Each time a prosthetic knee swings straight, its head lands on a metal bridge, and a pair of these parts must soften the blow and the noise. With the knee axis as datum, the bridge runs from 19.5 to 29.5 mm forward. A recess in its top, 3 mm deep and 23 mm across, is open at front and rear and holds both. At first contact the head's underside slopes up forward by 1.2°, 0.41 mm above the bridge at 19.7 mm forward; after 1.2° more it lies flat on the metal, which takes the heavy load. Rain reaches the place. 8,000 are needed a year.

Only the first 1.2° of contact falls to the pad; the metal takes the rest. So the pad must be springy and wear well, but need not be strong. TPU does that, and at 8,000 a year it is injection moulded, parted at its foot, with 1° of draft.

The pad is 3.4 mm high: 3 mm lies in the recess and 0.41 mm stands proud, so the head touches it just as the knee comes straight. Squeezed level with the bridge, it shortens by 12%.

Rubber-like material needs somewhere to go. Each pad is 8 mm front to back and 10 mm across, so two of them leave gaps in the 23 mm recess, and the open ends let them bulge. The top edge is rounded by 0.5 mm. The flat foot is bonded down.

CAD program (FreeCAD, mm):

```python
"""Extension pad, drawn from the middle of its foot: x forward, y across, z up.

PAD_AT (forward, to the side) and BRIDGE_TOP (up) are measured from the knee axis.
"""

import math
import FreeCAD as App
import Part
from FreeCAD import Vector


def tan(degrees):
    return math.tan(math.radians(degrees))


OVERRUN = 1.2  # the pads give this far past straight, then the nose lies flat on the bridge
BRIDGE_TOP = 7.5
PAD_AT = (23.7, 5.7)
PAD_L = 10
PAD_W = 8
PAD_SUNK = 3


def under_nose(x):
    return BRIDGE_TOP + x * tan(OVERRUN)


def rounded_rectangle(width, length, radius, z):
    x, y = width / 2, length / 2
    cx, cy = x - radius, y - radius
    up = Vector(0, 0, 1)
    return Part.Wire([
        Part.makeLine(Vector(x, -cy, z), Vector(x, cy, z)),
        Part.makeCircle(radius, Vector(cx, cy, z), up, 0, 90),
        Part.makeLine(Vector(cx, y, z), Vector(-cx, y, z)),
        Part.makeCircle(radius, Vector(-cx, cy, z), up, 90, 180),
        Part.makeLine(Vector(-x, cy, z), Vector(-x, -cy, z)),
        Part.makeCircle(radius, Vector(-cx, -cy, z), up, 180, 270),
        Part.makeLine(Vector(-cx, -y, z), Vector(cx, -y, z)),
        Part.makeCircle(radius, Vector(cx, -cy, z), up, 270, 360),
    ])


height = under_nose(PAD_AT[0] - PAD_W / 2) - BRIDGE_TOP + PAD_SUNK
inset = height * tan(1)

foot = rounded_rectangle(PAD_W, PAD_L, 1, 0)
top = rounded_rectangle(PAD_W - 2 * inset, PAD_L - 2 * inset, 1 - inset, height)
pad = Part.makeLoft([foot, top], True, True)
pad = pad.makeFillet(0.5, [e for e in pad.Edges if e.CenterOfMass.z > height - 0.01])

result = pad
Part.show(result)
```
